Seven contacts slide into a charging inlet from behind. Design the one piece that keeps them there, and that an installer can take off again.

Datum: the tops of three posts at radius 27, one at the top and two 120° to either side, with 2.45 pilot holes 8 deep. Power pins are at the centre, 16 to each side, and 8 to each side 13.9 down; signal pins are 8 to each side, 11.2 up. Their collars, 11 and 6.5 mm across with edges chamfered by 0.3, end 5.1 mm in front of the datum, inside sleeves of 11.4 and 6.9 bore that end 0.5 in front of it. Crimp barrels of 8 and 3.2 mm run back to 10.9 and 2.9 behind it. The housing round all this has 60.6 bore.

A connector may push any pin straight back with 100 N. The pins carry 480 V and reach 100 °C; keep 7.3 mm of surface between them.

Heat and voltage point to PBT-GF30 V0, and seven tubes on a plate suit a two-plate injection mould with the core carrying all the pins.

The plate is 60.2 mm across and 2.5 thick, with 3.2 holes for three 2.9 screws. In front, tubes of the collars' own diameter, slightly tapered, reach 5.1 mm to touch the collars. That puts them 4.6 mm inside the sleeves, so the surface path between neighbouring power collars is about 13 mm rather than 5 straight across. Inside they clear the barrels by 0.5 mm.

Behind the plate the tubes run on for 11.5 mm, 3.1 past the power barrels, and keep the crimps apart.

Under 100 N the tubes bear at 5 to 7 MPa, and the worst-placed pin puts 68 N on one screw. Fillets of 0.6 ease the tubes' roots.

The model, in FreeCAD:

```python
"""Pin retainer. The posts' tops, the datum, are at z = 50; +z is to the rear and +x is up."""

import math

import FreeCAD as App
import Part
from FreeCAD import Vector

DRAFT = 1
WALL = 2.5
ROOT_R = 0.6
PE_AT, PP_AT, CP_AT = (0, 0), (11.2, -8), (11.2, 8)
LIVE_AT = [(0, -16), (-13.9, -8), (-13.9, 8), (0, 16)]  # L1, L2, L3, N
POWER_AT, PILOT_AT = [PE_AT, *LIVE_AT], [PP_AT, CP_AT]
WELL_Z = 38
POST_R = 27
POST_TOP = 50
POWER_PIN = dict(collar=11, barrel=8)  # 16 mm2
PILOT_PIN = dict(collar=6.5, barrel=3.2)  # 0.5 to 1 mm2
CONTACTS = [(POWER_AT, POWER_PIN), (PILOT_AT, PILOT_PIN)]
PIN_COLLAR_L = 6.9
RETAINER_D, RETAINER_HOLE, TUBE_WALL, TUBE_PLAY, TUBE_Z, TUBE_TOP = 60.2, 3.2, 2, 1, WELL_Z + PIN_COLLAR_L, 64


def drafted(radius, x, y, end):
    """A round post from POST_TOP to the height end, narrowing by DRAFT."""
    length = abs(end - POST_TOP)
    tip = radius - length * math.tan(math.radians(DRAFT))
    return Part.makeCone(radius, tip, length, Vector(x, y, POST_TOP), Vector(0, 0, end - POST_TOP))


# its tubes reach into the sleeves, bear on the pins' collars and part the crimps
retainer = Part.makeCylinder(RETAINER_D / 2, WALL, Vector(0, 0, POST_TOP))
tubes, holes = [], []
for i in range(3):
    angle = math.radians(120 * i)
    at = Vector(POST_R * math.cos(angle), POST_R * math.sin(angle), POST_TOP)
    holes.append(Part.makeCylinder(RETAINER_HOLE / 2, WALL, at))
for places, pin in CONTACTS:
    inner = (pin["barrel"] + TUBE_PLAY) / 2
    for x, y in places:
        for outer, end in ((pin["collar"] / 2, TUBE_Z), (inner + TUBE_WALL, TUBE_TOP)):
            tubes.append(drafted(outer, x, y, end))
        holes.append(Part.makeCone(inner, inner + 0.2, TUBE_TOP - TUBE_Z, Vector(x, y, TUBE_Z)))
retainer = retainer.multiFuse(tubes).removeSplitter()
retainer = retainer.cut(holes).removeSplitter()

for z in (POST_TOP, POST_TOP + WALL):
    rims = [e for e in retainer.Edges if isinstance(e.Curve, Part.Circle) and abs(e.CenterOfMass.z - z) < 0.01]
    retainer = retainer.makeFillet(
        ROOT_R, [rim for rim in rims if RETAINER_HOLE + 1 < 2 * rim.Curve.Radius < RETAINER_D / 2]
    )

result = retainer
Part.show(result)
```
